- Fixed foot of a robot arm, carrying its turning reducer. Yearly need: 1,000.
- Datum: turning axis at the feet's underside; x forward, z up.
- Floor side: a pedestal, whose top plate ends at x = −460 at the back; eight M24 screws on a 400 mm radius, 7.5° either side of each diagonal; 20 mm dowels at 45° and 225°.
- Reducer: 320 mm face at z = 200, sixteen M16 threads on a 270 mm circle. Its used oil leaves at (142, 0) and must drain at the front.
- Turning parts: a 372 mm drum down to z = 213, a 444 mm flange from z = 272, and under it 24 M12 screw heads on a 400 mm circle, down to z = 260.
- A 42 mm stop pin circles at radius 298, down to z = 228. It needs ±170° free, then a stop.
- Cables enter through a 280 × 164 mm socket plate at x = −624 and rise along the axis.
- Loads: 20 kN m tilt, 9.8 kN m about the axis.
- The mill cannot cover a metre in one setting.

The tilt has to run from a 320 mm ring out to feet at 400 mm radius, round a space full of cables. A hollow cone does this with one wall of about 15 mm. With its tunnel, feet and oil way it is a cored shape, so it is sand-cast in ductile iron.

The deck is 30 mm thick under the M16 heads, and a 124 mm opening in it passes the cables. Each foot is 48 mm thick under its screws and has a rib on both sides. The machined faces are small and separate, so the mill can take the casting in halves.

A block 50 mm wide at the back stops the pin at about 171°, where it takes 9,800 / 0.298 = 33 kN. Twenty lugs with M12 threads stand at 15° steps below the pin's path. Oil runs from a 10 mm hole into a drilled gallery and out at a front plug.

The model, in build123d:

```python
"""Base."""

import math
from collections import namedtuple
from functools import cache
from build123d import *

STOCK = 3  # on cast faces that are machined
PAD_R = 17  # corners of a milled pad
LEAD = 1  # lead-in chamfer
SLOT_TRAVEL = 0.5  # of a dowel in its slot, each way
PITCH = {3: 0.5, 4: 0.7, 5: 0.8, 6: 1, 8: 1.25, 10: 1.5, 12: 1.75, 16: 2, 20: 1.5, 24: 3}  # M20 is the oil plugs' fine thread
TAP_DRILL = {3: 2.5, 4: 3.3, 5: 4.2, 6: 5, 8: 6.8, 10: 8.5, 12: 10.2, 16: 14, 20: 18.5, 24: 21}
CLEARANCE = {3: 3.4, 4: 4.5, 5: 5.5, 6: 6.6, 8: 9, 10: 11, 12: 13.5, 16: 17.5}
FIXTURE_HOLE = 6.6  # holds a casting on the mill's table
Reducer = namedtuple("Reducer", "flange thick circle count screw body spigot carrier reach out_circle out_count out_screw bore ratio kg rating")
REDUCERS = {
    1: Reducer(444, 28, 400, 24, 12, 372, 45, 320, 100, 270, 16, 16, 92, 210, 92, "hollow cycloidal reducer 4900 Nm, tilting moment 20000 Nm,"),
    2: Reducer(395, 30, 374, 24, 12, 353, 65, 310, 95, 262, 16, 16, 50, 236, 102, "cycloidal reducer 7000 Nm, tilting moment 15000 Nm,"),
    3: Reducer(325, 24, 304, 20, 12, 284, 35, 250, 80, 205, 12, 16, 50, 220, 57, "cycloidal reducer 4900 Nm, tilting moment 11000 Nm,"),
    6: Reducer(208, 22, 190, 16, 8, 170, 35, 140, 50, 76, 8, 10, 32, 105, 14, "cycloidal reducer 600 Nm, tilting moment 2000 Nm,"),
}
SQUEEZED = 0.8  # of an O-ring's cord
SIDES = {"+X": (1, 0, 0), "-X": (-1, 0, 0), "+Y": (0, 1, 0), "-Y": (0, -1, 0), "+Z": (0, 0, 1), "-Z": (0, 0, -1)}


def across(axis, level):
    return {"X": Plane.YZ.offset(level), "Y": Plane.XZ.offset(-level), "Z": Plane.XY.offset(level)}[axis[-1]]


def spot(axis, level, at=(0, 0)):
    return across(axis, level).from_local_coords(at)


def facing(side, level, at=(0, 0), x=None):
    """A place on that level whose z points to the side."""
    return Plane(spot(side, level, at), x_dir=SIDES.get(x, x) or across(side, 0).x_dir, z_dir=SIDES[side]).location


def polar(r, angle, at=(0, 0)):
    return at[0] + r * math.cos(math.radians(angle)), at[1] + r * math.sin(math.radians(angle))


def ring(d, count, at=(0, 0)):
    """A bolt circle whose holes straddle the axes."""
    return [polar(d / 2, (k + 0.5) * 360 / count, at) for k in range(count)]


def mirrored(points):
    return [*points, *[(u, -v) for u, v in points if v]]


def polygon(points, r=0):
    with BuildSketch() as sketch:
        with BuildLine():
            Polyline(*points, close=True)
        make_face()
        if r:
            fillet(sketch.vertices(), r)
    return sketch.face()


def oblong(u0, u1, v0, v1, r=0):
    return polygon([(u0, v0), (u1, v0), (u1, v1), (u0, v1)], r)


def square(size, r, at=(0, 0)):
    return oblong(at[0] - size / 2, at[0] + size / 2, at[1] - size / 2, at[1] + size / 2, r)


def belt(circles, inset=0):
    """The taut outline round circles (u, v, r), which are listed anticlockwise."""
    pairs = list(zip(circles, circles[1:] + circles[:1]))
    leave = [math.degrees(math.atan2(b[1] - a[1], b[0] - a[0]) - math.acos((a[2] - b[2]) / math.dist(a[:2], b[:2]))) for a, b in pairs]
    with BuildSketch() as sketch:
        with BuildLine():
            for k, (a, b) in enumerate(pairs):
                wrap = (leave[k] - leave[k - 1]) % 360
                ThreePointArc(*[polar(a[2] - inset, leave[k] - wrap * f, a) for f in (1, 0.5, 0)])
                Line(polar(a[2] - inset, leave[k], a), polar(b[2] - inset, leave[k], b))
        make_face()
    return sketch.face()


def slab(axis, outline, low, high, rounds=(0, 0), to=None):
    """An outline extruded along an axis, or drafted to another, with the edges of its low and high end rounded."""
    with BuildPart() as part:
        if to:
            loft([across(axis, low) * outline, across(axis, high) * to], ruled=True)
        else:
            extrude(across(axis, low) * outline, high - low, dir=SIDES["+" + axis])
        for end, r in zip((0, -1), rounds):
            if r:
                fillet(part.faces().sort_by(getattr(Axis, axis))[end].edges(), r)
    return part.part


def turned(axis, profile, at=(0, 0), r=0):
    """A profile of (radius, level) revolved about an axis, with its corners rounded by r or by their own third number."""
    with BuildSketch() as sketch:
        add(polygon([p[:2] for p in profile]))
        for p in profile:
            if p[0] and (radius := p[2] if len(p) > 2 else r):
                fillet(sketch.vertices().sort_by_distance((*p[:2], 0))[0], radius)
    place = facing("+" + axis, 0, at, x=-across(axis, 0).x_dir - across(axis, 0).y_dir)
    return Solid.revolve(place * Plane.XZ.location * sketch.face(), 360, Axis(spot(axis, 0, at), SIDES["+" + axis]))


def rod(axis, d, low, high, at=(0, 0)):
    return Solid.make_cylinder(d / 2, high - low, Plane(facing("+" + axis, low, at)))


def boss(axis, d, root, top, at=(0, 0)):
    """A drafted round boss, d across at its top."""
    return turned(axis, [(0, root), (d / 2 + abs(top - root) / 20, root), (d / 2, top), (0, top)], at)


Flat = namedtuple("Flat", "side level")  # all that stands beyond the level is faced off
Seat = namedtuple("Seat", "side level d depth at inner lead", defaults=((0, 0), 0, 0))  # a round floor on the level, with its wall; inner: the cored hole in it
Pad = namedtuple("Pad", "side level size at")  # a square pad, faced
Holes = namedtuple("Holes", "way mouths d depth kind sink", defaults=("through", None))  # kinds: through, tapped, tapped through, reamed, to the point, reamed to the point, flat; sink: counterbore (d, depth)
Slot = namedtuple("Slot", "side level at toward d depth")  # a reamed dowel hole, milled longer along the line to the other dowel


def holes(side, level, points, d, depth, kind="through", sink=None):
    return Holes(Vector(SIDES[side]), [spot(side, level, p) for p in points], d, depth, kind, sink)


def holes_at(place, points, d, depth, kind="tapped", sink=None):
    return Holes(Plane(place).z_dir, [(place * Pos(*p)).position for p in points], d, depth, kind, sink)


def slot_place(slot):
    """The middle of its mouth, with x along it."""
    return facing(slot.side, slot.level, slot.at, x=tuple(spot(slot.side, 0, slot.toward) - spot(slot.side, 0, slot.at)))


def drilled_depth(hole):
    """How deep the drill's full diameter goes."""
    return hole.depth + {"tapped": 2 * PITCH.get(hole.d, 0), "reamed": 2}.get(hole.kind, 0)


def drill_size(hole):
    return TAP_DRILL[hole.d] if "tapped" in hole.kind else hole.d - 0.25 * ("reamed" in hole.kind)


def cutters(feature):
    """The room that a machined feature clears."""
    if isinstance(feature, Flat):
        return [facing(feature.side, feature.level) * rod("Z", 4000, 0, 50)]
    if isinstance(feature, Pad):
        return [facing(feature.side, feature.level, feature.at) * slab("Z", square(feature.size, PAD_R), 0, 3 * STOCK)]
    if isinstance(feature, Slot):
        return [slot_place(feature) * slab("Z", belt([(way * SLOT_TRAVEL, 0, feature.d / 2) for way in (-1, 1)]), -feature.depth, 1)]
    if isinstance(feature, Seat):
        r, top, lead = feature.d / 2, feature.depth, feature.lead
        mouth = [(r, top - lead), (r + lead + 0.5, top + 0.5), (0, top + 0.5)] if lead else [(r, top), (0, top)]
        return [facing(feature.side, feature.level, feature.at) * turned("Z", [(0, 0), (r, 0), *mouth])]
    r, core, deep = feature.d / 2, drill_size(feature) / 2, drilled_depth(feature)
    profile = [(feature.sink[0] / 2, 1), (feature.sink[0] / 2, -feature.sink[1]), (r, -feature.sink[1])] if feature.sink else [(r, 1)]
    profile.append((r, -feature.depth))
    if deep > feature.depth:
        profile += [(core, -feature.depth), (core, -deep), (0, -deep - core * math.tan(math.radians(20)))]
    else:
        profile.append((0, -deep - 0.6 * core * ("point" in feature.kind)))
    tool = turned("Z", [(0, 1), *profile])
    return [Plane(mouth, z_dir=feature.way).location * tool for mouth in feature.mouths]


def clip_hole(place):
    return holes_at(place, [(0, 0)], 6, 12)


def zero_mark(side, level, at):
    """One of a joint's two pin holes. They stand in line with the axis at zero, where the calibration gauge enters both."""
    return holes(side, level + 3 * sum(SIDES[side]), [at], 6, 10, "reamed to the point")


def oil_port(place, depth, spot_face=6):
    """M20 x 1.5 port for a DIN 908 plug, which goes in with thread sealant until its collar seats at the place."""
    return holes_at(place * Pos(0, 0, spot_face), [(0, 0)], 20, depth + spot_face, "tapped through", (30, spot_face))


FOOT_TOP = 50
FOOT_BOLTS = [polar(400, 90 * k + a) for k in range(4) for a in (37.5, 52.5)]
FOOT_DOWELS = [polar(400, angle) for angle in (45, 225)]
FOOT = [(150, 150), (300, 150), (378, 205), (378, 360), (205, 360), (150, 300)]
BASE_WALL = [(354, 8, 0), (351, 40, 30), (330, 166, 26), (304, 197, 20), (250, 205, 25), (232, 236, 40), (224, 270, 3), (212, 270, 3), (210, 200, 8), (180, 200, 0), (178, 208, 0),
             (62, 208, 0), (62, 168, 4), (165, 168, 20), (195, 184, 30), (296, 183, 16), (316, 158, 20), (339, 8, 0)]
STOP_LUG = [(262, 192), (266, 212), (320, 212), (332, 140), (324, 140), (300, 188)]
STOP_LUG_ANGLES = [way * (20 + 15 * k) for way in (-1, 1) for k in range(10)]
STOP_PIN_R = 298
BASE_BACK = -624
REDUCER1_Z = 300
DECK_Z = REDUCER1_Z - REDUCERS[1].reach
TUNNEL_TOP, CLIP_BRIDGE = 176, 70
BASE_CLIP_SCREWS = [(-390, y) for y in (-54, 52, 100)]
BASE_CLIPS = [facing("+Z", CLIP_BRIDGE, at, x=(0, at[1], 0)) for at in BASE_CLIP_SCREWS]
TUNNEL_PLUGS = [facing("+Z", TUNNEL_TOP - 2, at) for at in BASE_CLIP_SCREWS]  # a driver reaches each clip through the roof
DRAIN_AT, DRAIN_D, DRAIN_RING = (142, 0), 10, (14, 2)  # the O-ring's bore and cord
BASE_PLUG = Plane((264, 0, 199), z_dir=(1, 0, 3)).location
GALLERY_PLUG = Plane((320, 0, 164), z_dir=(9, 0, -1)).location
BASE_CUTS = {
    "fixture holes": holes("+Z", FOOT_TOP, mirrored([(345, 330), (-345, 330)]), FIXTURE_HOLE, FOOT_TOP - 7),
    "foot pads": Flat("-Z", 0),
    "carrier seat": Seat("+Z", DECK_Z, REDUCERS[1].carrier, 8, inner=124, lead=LEAD),
    "carrier screws": holes("-Z", 166, ring(REDUCERS[1].out_circle, REDUCERS[1].out_count), CLEARANCE[16], 35, sink=(28, 4)),
    "foot bolts": holes("-Z", 0, FOOT_BOLTS, 25, FOOT_TOP + 1),
    "foot dowels": holes("-Z", 0, FOOT_DOWELS, 20, 22, "reamed"),
    "foot bolt faces": holes("+Z", FOOT_TOP, FOOT_BOLTS, 48, 2, "flat"),
    "stop lug threads": holes("+Z", 212, [polar(STOP_PIN_R, a) for a in STOP_LUG_ANGLES], 12, 18, "tapped"),
    "plate screws": holes("-X", BASE_BACK, [(y, z) for y in (-128, 128) for z in (30, 95, 155)], 6, 14, "tapped"),
    "gallery": holes_at(GALLERY_PLUG, [(0, 0)], TAP_DRILL[20], 186, "flat"),
    "front port": oil_port(BASE_PLUG, 24),
    "gallery port": oil_port(GALLERY_PLUG, 18, 18),
    "drain": holes("+Z", DECK_Z, [DRAIN_AT], DRAIN_D, 22, sink=(DRAIN_RING[0] + 2 * DRAIN_RING[1], SQUEEZED * DRAIN_RING[1])),
    **{f"tunnel port {k + 1}": oil_port(place, 17, 2) for k, place in enumerate(TUNNEL_PLUGS)},
    "zero mark": zero_mark("-Y", -227, (0, 256)),
    **{f"clip {k + 1}": clip_hole(place) for k, place in enumerate(BASE_CLIPS)},
}


@cache
def cast_base():
    with BuildPart() as part:
        add(slab("X", oblong(-140, 140, 8, TUNNEL_TOP, 14), BASE_BACK, -270))  # cable tunnel
        with PolarLocations(0, 2):
            for way in (-1, 1):
                add(slab("Z", polygon([(x, way * y) for x, y in FOOT], 28), 8, FOOT_TOP, (0, 8)))
                add(slab("Z", belt([(*polar(400, way * a), 34) for a in (37.5, 52.5)]), -STOCK, 9))
        for angle in (90 * k + a for k in range(4) for a in (29.5, 60.5)):  # a rib on each side of a foot
            add(Rot(0, 0, angle) * slab("Y", polygon([(300, 30), (414, 30), (410, 56), (316, 178), (300, 178)], 8), -9, 9, (5, 5)))
        add(turned("Z", [(0, 0), (347, 0), (322, 160), (300, 188), (0, 188)]), mode=Mode.SUBTRACT)
        add(turned("Z", BASE_WALL))
        add(slab("Y", polygon([(152, 166), (318, 142), (318, 178), (285, 192), (152, 192)], 4), -18, 18, (3, 3)))  # holds the oil gallery
        add(GALLERY_PLUG * boss("Z", 38, -14, 6))
        lug = slab("Y", polygon(STOP_LUG, 4), -16, 16, (3, 3))
        add([Rot(0, 0, angle) * lug for angle in STOP_LUG_ANGLES])
        add(slab("Y", polygon([(-262, 185), (-272, 270), (-326, 270), (-350, 170), (-295, 170)], 6), -25, 25, (4, 4)))  # fixed stop
        add(slab("X", oblong(-118, 118, -10, 158, 12), BASE_BACK - 1, -285), mode=Mode.SUBTRACT)
        add([slab("X", oblong(-128, 128, -10, roof, 12), BASE_BACK + 24, front, (6, 6)) for roof, front in ((157, -335), (164, -420))], mode=Mode.SUBTRACT)  # thin between the rim and the plugs
        add(slab("Z", oblong(BASE_BACK, -440, -130, 130), 10, 20))  # shuts the live terminals in where the tunnel overhangs the pedestal
        add(slab("Z", oblong(-404, -376, -130, 130), CLIP_BRIDGE - 22, CLIP_BRIDGE))  # bridge for the cable clips
        add(slab("X", oblong(-70, 70, 58, 148, 14), 300, 380) - turned("Z", [(0, 50), (344, 50), (327, 155), (0, 155)]), mode=Mode.SUBTRACT)  # rating plate's recess
        add(slab("X", oblong(-6, 6, 0, 26, 4), 330, 360), mode=Mode.SUBTRACT)  # notch on the centre line
        add(rod("Z", REDUCERS[1].carrier - 2 * STOCK, DECK_Z + STOCK, 220), mode=Mode.SUBTRACT)
    return part.part


blank = cast_base()
cuts = BASE_CUTS

with BuildPart() as part:
    add(blank)
    add([room for feature in cuts.values() for room in cutters(feature)], mode=Mode.SUBTRACT)

result = part.part
```
